We need the back half of the ball that encloses a drone's camera. Datum is the ball's centre, where the tilt axis (x) crosses the roll axis (y, aft).

The ball swings in a fork, 18 mm high, whose sides stand at x ±30, its back at y 39 and its cut corners 38.5 mm out. At x 18 to 30 sits the tilt motor, 28 mm across; on the other side a 5 mm axle comes in. The camera's cradle ends at y 16, and 2.2x9.5 tapping screws come aft through its 2 mm web at z ±18.

The front half meets yours at y 0. Its lip, 35.1 mm in radius and only between x -14 and 14, at top and bottom, reaches 1.5 mm in, and it has pilot holes for the same screws at x ±11, z ±25. Those screws go in from behind, past the fork. Keep it light, since the tilt motor holds it all. One per craft, 150 a year.

The fork fixes the outside: a 37 mm radius leaves 2 mm at the back and 1.5 mm at the corners, and flats at x ±28 leave 2 mm at each side. A mould doesn't pay at 150 a year, so it is printed in PA12 powder and painted. Walls are 1.6 mm.

Two 6 mm bosses run from the cradle's back face at y 16 out to the shell. Their 1.7 mm pilots are 9 mm deep and take the 7.5 mm of screw that comes through the web.

Four 7 mm bosses carry the screws to the front half. A 4.8 mm well takes each head down to a 3 mm web, so a 9.5 mm screw reaches 6.5 mm into the front. At z ±25 the driver passes above and below the fork.

The motor's opening is 29.2 mm across, 0.6 mm clear all round, and the axle's is 6 mm. The inside radius of 35.4 mm takes the lip with 0.3 mm to spare.

The model, in build123d:

```python
"""Ball rear."""

from build123d import *

UP = (Align.CENTER, Align.CENTER, Align.MIN)
DOWN = (Align.CENTER, Align.CENTER, Align.MAX)
SHELL = 1.6  # plastic walls


def mirrored(x, y):
    """A point and its images in both middle planes."""
    return [(x, y), (-x, y), (-x, -y), (x, -y)]


BALL_R = 37
BALL_FLAT = 28
DRIVE_D = 28
TILT_BEARING = (5, 11, 5)
CRADLE_BACK = 16
CRADLE_SCREW_Z = 18
BALL_SCREWS = mirrored(11, 25)


def ball_form(inset):
    """A sphere with a flat at each end of the tilt axis."""
    with BuildPart() as form:
        Sphere(BALL_R - inset, rotation=(0, 90, 0))
        Box(2 * (BALL_FLAT - inset), 2 * BALL_R + 2, 2 * BALL_R + 2, mode=Mode.INTERSECT)
    return form.part


def ball_half(side, bosses):
    """The shell toward side (1 is aft), with bosses (x, z, diameter, y of their ends) that run out to it."""
    with BuildPart() as half:
        add(ball_form(0))
        with BuildPart(mode=Mode.SUBTRACT):
            add(ball_form(SHELL))
            for x, z, d, y in bosses:
                with Locations(Plane((x, y, z), z_dir=(0, side, 0))):
                    Cylinder(d / 2, BALL_R, align=UP, mode=Mode.SUBTRACT)
        split(bisect_by=Plane.XZ, keep=Keep.BOTTOM if side > 0 else Keep.TOP)
        with Locations(Plane.YZ):
            Cylinder(DRIVE_D / 2 + 0.6, BALL_R, align=UP, mode=Mode.SUBTRACT)
            Cylinder(TILT_BEARING[0] / 2 + 0.5, BALL_R, align=DOWN, mode=Mode.SUBTRACT)
    return half.part


cradle_bosses = [(0, side * CRADLE_SCREW_Z) for side in (1, -1)]
with BuildPart() as rear:
    add(ball_half(1, [(x, z, 7, 0) for x, z in BALL_SCREWS] + [(x, z, 6, CRADLE_BACK) for x, z in cradle_bosses]))
    with Locations(Plane.XZ.offset(-3)), Locations(*BALL_SCREWS):
        Cylinder(2.4, BALL_R, align=DOWN, mode=Mode.SUBTRACT)
        Cylinder(1.25, 3, align=UP, mode=Mode.SUBTRACT)
    with Locations(Plane.XZ.offset(-CRADLE_BACK)), Locations(*cradle_bosses):
        Cylinder(0.85, 9, align=DOWN, mode=Mode.SUBTRACT)

result = rear.part
```
